- Closes the battery opening in a robot's floor, and the battery stands on it.
- Datum: the centre of the opening, on the underside of the 5 mm steel floor plate. The opening is 125 × 141 mm with 6 mm corners.
- Battery: 122 × 138 × 72 mm, 2.3 kg, its underside level with the datum face. Foam above presses it down lightly.
- Four screw tips stand 1 mm out of the plate at 45 mm either side and 84 mm ahead and behind.
- Four M5 threads through the plate take this part's screws, at 66 mm either side and 78 mm ahead and behind.
- Room: 6 mm below the plate, screw heads included.
- Load: five times the battery's weight when the robot drops off a sill.
- A technician takes it off from below with hand tools. The floor is mopped wet.
- 500 a year.

A flat plate does the job, since the battery's underside is already level with the floor plate. I cut it by laser from 3 mm S235, then tumble and zinc plate it against mop water. With M5 button heads of 2.75 mm the whole reaches 5.75 mm down, inside the 6 mm.

At 148 × 170 mm it laps the opening by 11.5 mm at the sides. Each end has a notch 112 mm wide and 9 mm deep, so the plate lies flat past the standing screw tips and still laps the opening by 5.5 mm there. The ears beside the notches hold the four M5 screws.

Five times 2.3 kg is 113 N. In the middle of a 156 mm span that gives 4.4 Nm over 222 mm³, or 20 MPa.

CAD program (CadQuery, mm):

```python
"""Belly pan. The battery stands on it, and comes out below. z = 0 is its underside, 3 mm below the datum."""

import cadquery as cq

CLEAR = {3: 3.4, 4: 4.5, 5: 5.5, 6: 6.6, 8: 9}  # ISO 273 clearance holes
PAN, PAN_T, PAN_NOTCH, PAN_SCREWS = (148, 170, 6), 3, (112, 18, 4), [(x, y) for y in (-78, 78) for x in (66, -66)]


def rounded_plate(length, width, radius):
    """A plate of the pan's thickness with rounded corners, standing on z = 0."""
    return (
        cq.Workplane("XY")
        .box(length, width, PAN_T, centered=(True, True, False))
        .edges("|Z")
        .fillet(radius)
    )


pan = rounded_plate(*PAN)
notch = rounded_plate(*PAN_NOTCH)
for y in (-PAN[1] / 2, PAN[1] / 2):  # clear of the standing screw tips
    pan = pan.cut(notch.translate((0, y, 0)))
pan = pan.faces(">Z").workplane(origin=(0, 0, 0)).pushPoints(PAN_SCREWS).hole(CLEAR[5])

result = pan
```
